- This part clamps the head of a bottle-top burette onto a reagent bottle. It must turn while the head stands still, and stay on the head when that is off the bottle.
- Datum: underside of the head's flange, up positive, all on one axis.
- Flange: 42 mm across, 0 to 3 mm. Above it the head's body is 32 mm across. A fixed sleeve round that body, fitted after this part, begins at 6 mm.
- Bottle: GL45 neck (45 x 4 thread), its rim at -1.2 mm under a squeezed flat seal. The thread runs 17 mm down from the rim, and a bead stands out about 23 mm below the rim.
- Load: tightened by hand with up to 2 N·m, often with wet fingers.
- Drips of acid, alkali and solvent; 10 to 30 °C.
- Quantity: 1,500 a year.

A loose threaded cap does this job: an inward web pulls the flange down while the skirt turns on the neck. It is moulded in PP, which stands the drips, on an unscrewing core that forms the 45 x 4 thread.

The web fills 3 to 5.5 mm. That leaves 0.5 mm under the fixed sleeve, so the collar is captive but spins freely. Its 32.6 mm hole drops over the 32 mm body and can't pass the 42 mm flange. The fillet between web and skirt is 1.2 mm, which ends at 42.6 mm across, so the flange still lies flat.

The skirt reaches down to -19 mm. It covers the whole neck thread, about four turns, and stops about 5 mm above the bead.

At 2 N·m the fingers must pass 2,000 / 26.3 = 76 N round the edge. The lower 5.5 mm therefore widens to 52.6 mm and carries 60 grooves about 0.6 mm deep.

CAD program (FreeCAD, mm):

```python
"""Collar."""

import FreeCAD as App
import Part
from FreeCAD import Vector
from math import radians, tan

DRAFT = 0.75
NECK_D = 45
BLOCK_D = 32
FLANGE_T = 3
COLLAR_Z, COLLAR_D, COLLAR_RIM, COLLAR_RIBS = (-19, 5.5), 50.4, (52.6, 5.5), 60


def peg(d, start, end, draft=0.0):
    """A pin along z, d across at its start, that narrows toward its end by the draft."""
    base, direction = Vector(0, 0, start), Vector(0, 0, end - start)
    length = abs(end - start)
    if draft:
        return Part.makeCone(d / 2, d / 2 - length * tan(radians(draft)), length, base, direction)
    return Part.makeCylinder(d / 2, length, base, direction)


def edges_at(shape, z):
    """The edges centred at height z."""
    return [e for e in shape.Edges if abs(e.CenterOfMass.z - z) < 1e-3]


low, high = COLLAR_Z
collar = peg(COLLAR_D, low, high, DRAFT)
collar = collar.makeFillet(3, edges_at(collar, high))
collar = collar.fuse(peg(COLLAR_RIM[0], low, low + COLLAR_RIM[1], DRAFT)).removeSplitter()

rib = peg(1.6, low, low + COLLAR_RIM[1], -DRAFT).translated(Vector(COLLAR_RIM[0] / 2 + 0.2, 0, 0))
collar = collar.cut([
    rib.rotated(Vector(0, 0, 0), Vector(0, 0, 1), (i + 0.5) * 360 / COLLAR_RIBS)
    for i in range(COLLAR_RIBS)
])

collar = collar.cut(peg(NECK_D, low, FLANGE_T))  # GL45 cap thread
collar = collar.makeFillet(1.2, edges_at(collar, FLANGE_T))
collar = collar.cut(peg(BLOCK_D + 0.6, low, high))

result = collar
Part.show(result)
```
